Guide a lifting beam that moves 40 mm up and down. Two of these plates stand at each end of the beam, on a cross wall.

Take y from the wall's inner face, away from the wall, and z from the running surface.

- Wall: 10 thick, top at z = 84, with a notch 10.2 wide and 8 deep through it.
- A hardened strip, 10 wide and 82 long, sits on the far edge at y = 26, with M3 screws at z = 52 and 124. A shim under it, nominally 0.5 mm, sets the beam's play. A roller presses it toward the wall with 520 N, at z = 112 with the beam up. The cams that lift the beam push it along too: as they raise its 750 kg, the roller presses with up to 1.45 kN at z = 91.5 and still 1 kN at z = 104.
- A button on the beam pushes sideways with up to 1 kN, at y = 20, z = 128.
- An M6 screw in the beam, at y = 9, travels from z = 88 to 128. It must hold the beam captive with 1.5 mm of play.
- Position switches, M12 x 1: y = 14, z = 64 and 146.
- A bar on the beam comes down to z = 163 over the plate.
- 1,200 a year.

The sideways push decides the thickness. At the foot of the captive screw's slot, 17 mm of the 26 mm width remains. There 1 kN with a 40 mm lever bends a 10 mm plate to 141 MPa, well within S355. The roller acts in the strong direction. It bends the plate most with 1 kN at z = 104, a lever of 16 mm. Even if the 12.5 mm between slot and strip bears that alone, it adds 61 MPa, and the 202 MPa in all are still well within S355.

The slot is 9 wide and 49 long: the M6 screw and its 40 mm of travel, with 1.5 mm all round. It lies toward the wall, so 12.5 mm of solid plate stays behind the roller's strip.

The plate is laser-cut, and the strip's seat and the slot are milled, because the strip must lie flat on its shim and the slot sets the captive screw's play. A tab, 10 long and 8 high, drops into the wall's notch and places the plate for welding. The top ends at z = 158, which leaves 5 mm under the beam's bar. Both switch holes are in every plate, so one part serves all positions.

The part in FreeCAD (millimetres):

```python
"""Upright. x runs away from the wall, whose inner face is at x = 76; y is the height over the running surface, and z runs through the plate."""

import FreeCAD as App
import Part
from FreeCAD import Vector

STROKE = 40
THREAD = {3: 0.5, 4: 0.7, 5: 0.8, 6: 1, 8: 1.25, 12: 1}  # pitch; M12 x 1 is the thread of the position switches
CORE = {3: 2.5, 4: 3.3, 5: 4.2, 6: 5, 8: 6.8, 12: 11}
KEEPER = (85, 128)
KEEPER_PLAY = 1.5  # all round the captive M6 screw
KEEPER_SLOT_W = 6 + 2 * KEEPER_PLAY
KEEPER_SLOT_L = STROKE + KEEPER_SLOT_W
WALL_Y = 66
WALL_T = 10
WALL_Z = (37, 84)
UPRIGHT_T = 10
UPRIGHT_W = 26
UPRIGHT_Z = (47, 158)
UPRIGHT_TAB = 8
UPRIGHT_Y = WALL_Y + WALL_T
TRACK_Z = 88
TRACK_SCREW_PITCH = 72
TRACK_THREAD = 7
SWITCHES = [(90, 64), (90, 146)]


def facing(point, way):
    return App.Placement(Vector(*point), App.Rotation(Vector(0, 0, 1), Vector(*way)))


def drill(part, points, d):
    """Holes along z through the part."""
    return part.cut([Part.makeCylinder(d / 2, UPRIGHT_T + 2, Vector(x, y, -1)) for x, y in points])


def blind_hole(d, depth, core, run_out):
    """A tapped or reamed hole down from z = 0, with the drilled run-out and point below it."""
    down = Vector(0, 0, -1)
    thread = Part.makeCylinder(d / 2, depth, Vector(0, 0, 0), down)
    drilled = Part.makeCylinder(core / 2, depth + run_out, Vector(0, 0, 0), down)
    point = Part.makeCone(core / 2, 0, 0.3 * core, Vector(0, 0, -depth - run_out), down)
    return thread.fuse([drilled, point]).removeSplitter()


def tap_blind(part, places, d, depth):
    tool = blind_hole(d, depth, CORE[d], 3 * THREAD[d])
    return part.cut([tool.transformed(place.toMatrix()) for place in places])


def upright_plate():
    (low, high), back, tab = UPRIGHT_Z, UPRIGHT_Y + UPRIGHT_W, WALL_Z[1] - UPRIGHT_TAB
    corners = [(UPRIGHT_Y, low), (back, low), (back, high), (UPRIGHT_Y, high), (UPRIGHT_Y, WALL_Z[1]), (WALL_Y, WALL_Z[1]), (WALL_Y, tab), (UPRIGHT_Y, tab)]
    outline = Part.makePolygon([Vector(x, y, 0) for x, y in corners + corners[:1]])
    plate = Part.Face(outline).extrude(Vector(0, 0, UPRIGHT_T))
    top_corners = [
        e for e in plate.Edges
        if abs(e.CenterOfMass.y - high) < 0.01 and abs(e.CenterOfMass.z - UPRIGHT_T / 2) < 0.01
    ]
    return plate.makeFillet(4, top_corners)


def keeper_slot():
    x, y = KEEPER[0], KEEPER[1] - STROKE / 2
    r = KEEPER_SLOT_W / 2
    reach = KEEPER_SLOT_L / 2
    low, high = y - reach + r, y + reach - r
    slot = Part.Wire([
        Part.LineSegment(Vector(x + r, low, 0), Vector(x + r, high, 0)).toShape(),
        Part.Arc(Vector(x + r, high, 0), Vector(x, y + reach, 0), Vector(x - r, high, 0)).toShape(),
        Part.LineSegment(Vector(x - r, high, 0), Vector(x - r, low, 0)).toShape(),
        Part.Arc(Vector(x - r, low, 0), Vector(x, y - reach, 0), Vector(x + r, low, 0)).toShape(),
    ])
    return Part.Face(slot).extrude(Vector(0, 0, UPRIGHT_T))


TRACK_HOLES = [(0, s * TRACK_SCREW_PITCH / 2) for s in (-1, 1)]
TRACK_TAPS = [facing((UPRIGHT_Y + UPRIGHT_W, TRACK_Z + up, UPRIGHT_T / 2), (1, 0, 0)) for _, up in TRACK_HOLES]

upright = upright_plate().cut(keeper_slot())
upright = drill(upright, SWITCHES, 12)
upright = tap_blind(upright, TRACK_TAPS, 3, TRACK_THREAD)

result = upright
Part.show(result)
```
